A robot joint's reducer turns on one row of 36 crossed rollers, 5 mm in diameter and 4.8 mm long, on a 70 mm circle; design the fixed ring inside them. Measure from the rollers' plane. The outer ring is one piece with a 70.5 mm bore, so the rollers must go in after the two rings are together. At 11.3 mm in front, a gear with a 53.98 mm spigot, 2.5 mm long, and a 54 x 1 mm O-ring seats on this ring. Sixteen M3 bolts on a 62 mm circle hold it, with four M3 screws midway between bolts. A 70 mm lip seal runs from 5 to 10 mm in front. A toothed tube 51.1 mm across passes through from behind, and its diaphragm turns 6 mm behind the plane. Loads are 187 N m of tilt, 3.1 kN of thrust and 2.09 kN across. Yearly need: 6,000.

Line contact under these loads needs a hard track, so the ring is 100Cr6: forged, turned, milled and tapped soft, then hardened and ground. The raceway is a right-angled groove with a small relief at the bottom for the wheel.

Rollers enter through a slot 6 mm wide that runs from the back to the rollers' plane, so it breaks only one flank. A plug on an M2 screw closes it, located by a 3.8 mm seat. A hollow 0.04 mm deep is ground across the seams, so rollers cross them unloaded. The slot lies between two tapped holes.

The back stops 5.3 mm behind the plane, 0.7 mm clear of the diaphragm. The bore is 52 mm to pass the teeth and opens to a ground 54 mm seat. A recess 0.75 mm deep squeezes the 1 mm O-ring by a quarter. The seal's land is 70 mm across and 7 mm long with its lead-in.

The part in CadQuery (millimetres):

```python
"""Inner ring. Inner ring of the crossed roller bearing, its back on z = 0. The circular spline seats on its front, and the seal runs on its land."""

import math
import cadquery as cq

SPLINE_W = 7.5
BODY_L = 29
INNER_Z = 4.9  # back of the inner ring, clear of the diaphragm; BODY_L, INNER_Z, RACE_Z and SPLINE_Z run from the reducer's back, not the ring's
RACE_Z = 10.2  # plane of the rollers
SPLINE_Z = BODY_L - SPLINE_W
INNER_W = SPLINE_Z - INNER_Z
SPLINE_PCD = 62  # circle of the gear's bolts and screws
SPLINE_HOLES = 16
DRILL_POINT = 140
EDGE = 0.3  # broken edges
M3 = 3
M3_CORE = 2.5
M3_DEPTH = 6
M3_DRILLED = 7.5
M2 = 2
M2_CORE = 1.6
M2_DEPTH = 3.3
M2_DRILLED = 4.5
TAP_MOUTH = 0.2
SCREWS = 4  # on the same circle as the 16 bolts
SPLINE_SCREW_ANGLE = 1.5 * 360 / SPLINE_HOLES  # midway between two holes
SPIGOT_D = 54
SPIGOT_GROOVE_D, SPIGOT_GROOVE_DEPTH = 56.8, 0.75
ROLLER_PCD = 70
ROLLER_D = 5
RACE_HALF = ROLLER_D / math.sqrt(2)  # half the diagonal of the square that the two grooves enclose
RACE_GAP = 0.5  # between the rings' shoulders
RELIEF_W, RELIEF_PAST = 0.6, 0.1  # wheel relief in the bottom of each groove
INNER_D = ROLLER_PCD - RACE_GAP
INNER_BORE = 52
SPIGOT_SEAT_DEPTH = 6.5
PLUG_W = 6
PLUG_PILOT_D = 3.8
PLUG_SEAT_DEPTH = 1.7
PLUG_SCREW_R = 28.8
HOLLOW_DEPTH, HOLLOW_SHIFT = 0.04, 3
PLUG_H = RACE_Z - INNER_Z
INNER_HOLE_ANGLE = 0.5 * 360 / SPLINE_HOLES  # the slot lies between two tapped holes
SEAL_SHAFT = 70
SEAL_LAND_W = 7
SEAL_LEAD = (0.4, 0.8)  # across and along


def turned(*corners):
    """A turned piece whose half section runs through corners (radius, z)."""
    return cq.Workplane("XZ").polyline(corners).close().revolve(360, (0, 0, 0), (0, 1, 0))


def groove(side, z):
    """Corners of a right-angled raceway with its wheel relief, back to front; side is 1 in the outer ring and -1 in the inner."""
    steps = [(RACE_GAP / 2, RACE_HALF - RACE_GAP / 2), (RACE_HALF - RELIEF_W / 2, RELIEF_W / 2), (RACE_HALF + RELIEF_PAST, RELIEF_W / 2)]
    return [(ROLLER_PCD / 2 + side * r, z - h) for r, h in steps] + [(ROLLER_PCD / 2 + side * r, z + h) for r, h in steps[::-1]]


def tapped_hole(thread, core, depth, drilled):
    """A blind tapped hole that runs down from z = 0 and ends in the drill's point."""
    point = core / 2 / math.tan(math.radians(DRILL_POINT / 2))
    return turned((0, 0), (0, -drilled - point), (core / 2, -drilled), (core / 2, -depth), (thread / 2, -depth), (thread / 2, -TAP_MOUTH),
                  (thread / 2 + TAP_MOUTH, 0))


def hollow_flank():
    """Both ends of the hollow's flank, as (radius about its own axis, z in the inner ring), from the back to the groove's middle."""
    bottom = ROLLER_PCD / 2 - RACE_HALF - HOLLOW_DEPTH * math.sqrt(2) + HOLLOW_SHIFT
    return [(bottom + RACE_HALF, PLUG_H - RACE_HALF), (bottom, PLUG_H)]


def hollow():
    """What the wheel sweeps as it grinds the hollow, which lies on +x."""
    low, high = hollow_flank()
    swept = turned(low, (low[0] + ROLLER_D, low[1]), (low[0] + ROLLER_D, high[1]), high)
    return swept.translate((-HOLLOW_SHIFT, 0, 0))


def spline_holes(count, angle):
    """Tapped holes for the circular spline, in the ring's front."""
    tapped = tapped_hole(M3, M3_CORE, M3_DEPTH, M3_DRILLED).val()
    return (
        cq.Workplane("XY", origin=(0, 0, INNER_W))
        .polarArray(SPLINE_PCD / 2, angle, 360, count)
        .eachpoint(lambda loc: tapped.moved(loc), useLocalCoordinates=True)
    )


bore, seat, recess, land = INNER_BORE / 2, SPIGOT_D / 2, SPIGOT_GROOVE_D / 2, SEAL_SHAFT / 2
step, shelf, rise = INNER_W - SPIGOT_SEAT_DEPTH, INNER_W - SPIGOT_GROOVE_DEPTH, INNER_W - SEAL_LAND_W

ring = turned(
    (bore, EDGE), (bore + EDGE, 0),
    (INNER_D / 2 - EDGE, 0), (INNER_D / 2, EDGE),
    *groove(-1, PLUG_H),
    (INNER_D / 2, rise - (land - INNER_D / 2)), (land, rise),
    (land, INNER_W - SEAL_LEAD[1]), (land - SEAL_LEAD[0], INNER_W),
    (recess, INNER_W), (recess, shelf),
    (seat + EDGE, shelf), (seat, shelf - EDGE),
    (seat, step), (bore, step - (seat - bore)),
)
ring = ring.cut(hollow())

# filling slot, with its lead-in
slot = (
    cq.Workplane("YZ")
    .polyline([
        (-PLUG_W / 2 - EDGE, 0), (PLUG_W / 2 + EDGE, 0), (PLUG_W / 2, EDGE),
        (PLUG_W / 2, PLUG_H), (-PLUG_W / 2, PLUG_H), (-PLUG_W / 2, EDGE),
    ])
    .close()
    .extrude(land)
)
ring = ring.cut(slot)

plug_seat = cq.Workplane("XY", origin=(PLUG_SCREW_R, 0, PLUG_H)).circle(PLUG_PILOT_D / 2).extrude(PLUG_SEAT_DEPTH)
plug_tapped = (
    tapped_hole(M2, M2_CORE, M2_DEPTH, M2_DRILLED)
    .rotate((0, 0, 0), (1, 0, 0), 180)
    .translate((PLUG_SCREW_R, 0, PLUG_H + PLUG_SEAT_DEPTH))
)
ring = ring.cut(plug_seat).cut(plug_tapped)

ring = ring.cut(spline_holes(SPLINE_HOLES, INNER_HOLE_ANGLE))
ring = ring.cut(spline_holes(SCREWS, INNER_HOLE_ANGLE + SPLINE_SCREW_ANGLE))

result = ring
```
